A 42 mm stepper motor, 0.5 kg and 0.65 N m, stands face down above the shaft that it turns, and this part holds it on a vertical slide. From the motor's axis, the slide's face lies 22 mm behind, with two M4 countersunk screws coming through it 19 mm apart at one height, 4 mm below the motor's face, and a locating pin touches the part's right side at 22 mm. The motor has a 22 mm pilot and M3 threads on a 31 mm square. In front, a sensor plate hangs from two M3 screws 8 mm apart, level with the M4 screws, its rear face 27 mm ahead of the axis; 300 a year are needed.

The loads are small, so screw threads and positions decide the shape. It is a plain slab of milled and anodised 6061-T6, 44 mm wide and 49 mm deep. Its rear edge sits on the slide, its right side on the pin, and its front edge puts the sensor plate at 27 mm.

The M4 threads enter the rear edge, and 8 mm of thickness leaves 2 mm of metal above and below them. They are 9 mm deep and run between the pilot bore and the two rear motor holes without meeting either. The pilot bore is 22.1 mm with a small lead-in, so the motor centres itself over the shaft. Its screws come up from below through 3.4 mm holes. Two M3 threads, 7 mm deep, take the sensor plate.

CAD program (CadQuery, mm):

```python
"""Motor shelf."""

import math
import cadquery as cq

BOTH = (-1, 1)
PITCH = {2.5: 0.45, 3: 0.5, 4: 0.7, 5: 0.8, 6: 1.0}
CLEAR = {3: 3.4, 4: 4.5, 5: 5.5, 6: 6.6}
R_OFF = 22
HOUSING_W = 44
SHELF_T = 8
SHELF_OUT = 27
SHELF_SCREWS = 19
TAB_SCREWS = 8
R_MOTOR_BOLTS = 31
R_MOTOR_PILOT = 22


def tapped(m, depth):
    """A blind thread along -y, with its tap drill three pitches deeper, with the drill's point."""
    core, floor = (m - PITCH[m]) / 2, depth + 3 * PITCH[m]
    tip = floor + core * math.tan(math.radians(20))
    return (
        cq.Workplane("XY")
        .polyline([(0, 0), (m / 2, 0), (m / 2, -depth), (core, -depth), (core, -floor), (0, -tip)])
        .close()
        .revolve(360, (0, 0, 0), (0, 1, 0))
    )


result = (
    cq.Workplane("XY", origin=(0, -SHELF_OUT, 0))
    .box(HOUSING_W, SHELF_OUT + R_OFF, SHELF_T, centered=(True, False, False))
    .edges("|Z")
    .fillet(1)
    .faces(">Z")
    .workplane(origin=(0, 0, SHELF_T))
    .cskHole(R_MOTOR_PILOT + 0.1, R_MOTOR_PILOT + 0.1 + 2 * 0.5, 90)
    .rarray(R_MOTOR_BOLTS, R_MOTOR_BOLTS, 2, 2)
    .hole(CLEAR[3])
)

shelf_screw = tapped(4, 9)
tab_screw = tapped(3, 7).rotate((0, 0, 0), (0, 0, 1), 180)
for s in BOTH:
    result = result.cut(shelf_screw.translate((s * SHELF_SCREWS / 2, R_OFF, SHELF_T / 2)))
    result = result.cut(tab_screw.translate((s * TAB_SCREWS / 2, -SHELF_OUT, SHELF_T / 2)))
```
